The input stage of a 1100 W mains supply raises rectified mains to 390 V. It needs an inductor that stores energy on each switching cycle.

Requirements:
- 200 µH; 12 A rms at the lowest mains voltage.
- Stands on a circuit board, soldered from below. The board is 1.6 mm thick.
- Room on the board: 26 mm along the air stream, 34 mm across it, 30.5 mm high.
- Air at 40 °C or more passes along the 26 mm direction. Just upstream of this room stands a capacitor, 35 mm across and 25 mm high; just downstream, a relay 15.5 mm high.
- Losses of about 11 W must leave by that air alone.
- 100,000 a year, one in each supply.

A toroid keeps its field to itself among close neighbours, and its whole winding is open to the air. I buy it wound: enamelled copper on a ring core, on an insulating foot.

Standing upright with its axis along the flow, it takes 20 mm of the 26 mm length and is 29 mm across. The top is 29.5 mm above the board, inside the 30.5 mm. The 9 mm bore stays open, but it lies behind the capacitor, so I count on the outside alone to shed the heat. That is about 30 cm². To keep the winding under the 180 °C of its insulation in air at 40 °C, the draught must carry off 11 W / (0.0030 m² × 140 K) = 26 W/m²K, and more in warmer air. Behind the capacitor that is not sure: the winding's temperature must be measured in a running supply, at full load and the lowest mains voltage. Lying flat it would need 29 mm along the stream, which is not there.

There are 40 turns. The leads are 1.5 mm thick: 12 A / 1.77 mm² = 6.8 A/mm², which is high and depends on the draught. I therefore ask for class H insulation, 180 °C. The leads are 18 mm apart and reach 1.5 mm through the board. The foot, 20 × 23 mm, also gives a surface for glue.

CAD program (CadQuery, mm):

```python
"""Boost choke."""

import cadquery as cq

LEAD_L = 3.1
LEADS = (1.5, [(0, -9), (0, 9)])  # diameter, and the places of pins 1, 2, ...

d = 29
bore = 9
width = 20
turns = 40

part = (
    cq.Workplane("YZ", origin=(0, 0, d / 2 + 0.5))
    .circle(d / 2 - 0.8)
    .circle(bore / 2)
    .extrude(width / 2, both=True)
    .polarArray(d / 2 - 0.9, 0, 360, turns)
    .circle(0.9)
    .extrude(width / 2, both=True)
)

block = cq.Workplane("XY").box(width, d - 6, 2, centered=(True, True, False))

lead_d, pins = LEADS
leads = (
    cq.Workplane("XY", origin=(0, 0, -LEAD_L))
    .pushPoints(pins)
    .circle(lead_d / 2)
    .extrude(LEAD_L + 1)
)

result = part.union(block).union(leads)
```
